A robot's base is enclosed by a round drum in two halves, so that it comes off without dismantling the arm. This is the half on the right, seen from the front. Origin: the vertical base axis at floor level, x right, y to the rear.

- Below, it stands on the foot at z = 40. One M5 screw at z = 48, on the right, holds it to a pad 213.9 mm from the axis.
- Above, a turning plate passes at z = 396.
- Inside, a ring on the foot, 211 mm in radius, rises to z = 56, and a cable loop above it needs 205 mm.
- In front it laps outside the other half, which has M6 nuts at z = 119 and 297. At the rear it lies inside, and M6 screws arrive at z = 275 and 365.
- At the rear a cable port, 112 wide, rises to z = 111.

It must stand spatter and a leaning person. 400 a year.

The pad at 213.9 mm sets the inside: sheet rolled to a half cylinder of 214 mm radius rests on it and clears the 211 mm ring. I take 3 mm 5052-H32, stiff enough to lean on and easy to roll, which makes 217 mm outside. It is 353 mm high and ends at 393, which leaves 3 mm under the turning plate.

Each end runs 9 mm past the middle, so the halves overlap by 18. The front end has two 6.6 mm screw holes. The rear end has two 8.7 mm holes for clinch nuts, because nobody can hold a nut inside the closed drum.

Where two 3 mm sheets lap, each half has to sit 1.6 mm off centre. The 7 mm hole for the foot screw is placed to allow for that.

A notch at the lower rear corner, 57.5 mm from the middle and up to z = 111.5, passes the port. The sheet is laser-cut flat, rolled and powder-coated.

CAD program (CadQuery, mm):

```python
"""Right drum half. Half a cylinder on +x. Its end at -y laps over the other half; its end at +y lies under it and has the nuts.
The origin is on the half's own axis, which sits 1.6 in front of the base axis (toward -y)."""

from math import acos, cos, sin
import cadquery as cq

CLEARANCE = {3: 3.4, 4: 4.5, 5: 5.5, 6: 6.6, 8: 9, 10: 11}
FOOT_TOP = 40
DRUM_R, DRUM_TOP, DRUM_SHEET, DRUM_LAP, DRUM_GAP = 217, 393, 3, 9, 0.2
FRONT_SEAM_Z = (119, 297)
REAR_SEAM_Z = (275, 365)  # clear of a connector box that stands behind the drum, up to z = 252
PORT_Z = 72
PORT_HALF = 56

DRUM_PAD_Z = 48
CLINCH_HOLE = 8.7
DRUM_SHIFT, DRUM_NOTCH = (DRUM_SHEET + DRUM_GAP) / 2, (PORT_HALF + 1.5, PORT_Z + 39.5)

inner_r = DRUM_R - DRUM_SHEET

half = (
    cq.Workplane("XY", origin=(0, 0, FOOT_TOP))
    .moveTo(-DRUM_LAP, -DRUM_R)
    .lineTo(0, -DRUM_R)
    .threePointArc((DRUM_R, 0), (0, DRUM_R))
    .lineTo(-DRUM_LAP, DRUM_R)
    .lineTo(-DRUM_LAP, inner_r)
    .lineTo(0, inner_r)
    .threePointArc((inner_r, 0), (0, -inner_r))
    .lineTo(-DRUM_LAP, -inner_r)
    .close()
    .extrude(DRUM_TOP - FOOT_TOP)
)

screw_holes = (
    cq.Workplane("XZ", origin=(0, -inner_r, 0))
    .pushPoints([(0, z) for z in FRONT_SEAM_Z])
    .circle(CLEARANCE[6] / 2)
    .extrude(DRUM_SHEET + 1)
)
nut_holes = (
    cq.Workplane("XZ", origin=(0, inner_r, 0))
    .pushPoints([(0, z) for z in REAR_SEAM_Z])
    .circle(CLINCH_HOLE / 2)
    .extrude(-(DRUM_SHEET + 1))
)
pad_hole = (
    cq.Workplane("YZ", origin=(inner_r, DRUM_SHIFT, DRUM_PAD_Z))
    .circle(7 / 2)
    .extrude(DRUM_SHEET + 1)
)

angle = acos(DRUM_NOTCH[0] / DRUM_R)
edge = (240 * cos(angle), 240 * sin(angle))
notch = (
    cq.Workplane("XY", origin=(0, 0, FOOT_TOP))
    .polyline([(0, 0), edge, (-20, 240)])
    .close()
    .extrude(DRUM_NOTCH[1] - FOOT_TOP)
)  # round the cable port

result = half.cut(screw_holes).cut(nut_holes).cut(pad_hole).cut(notch)
```
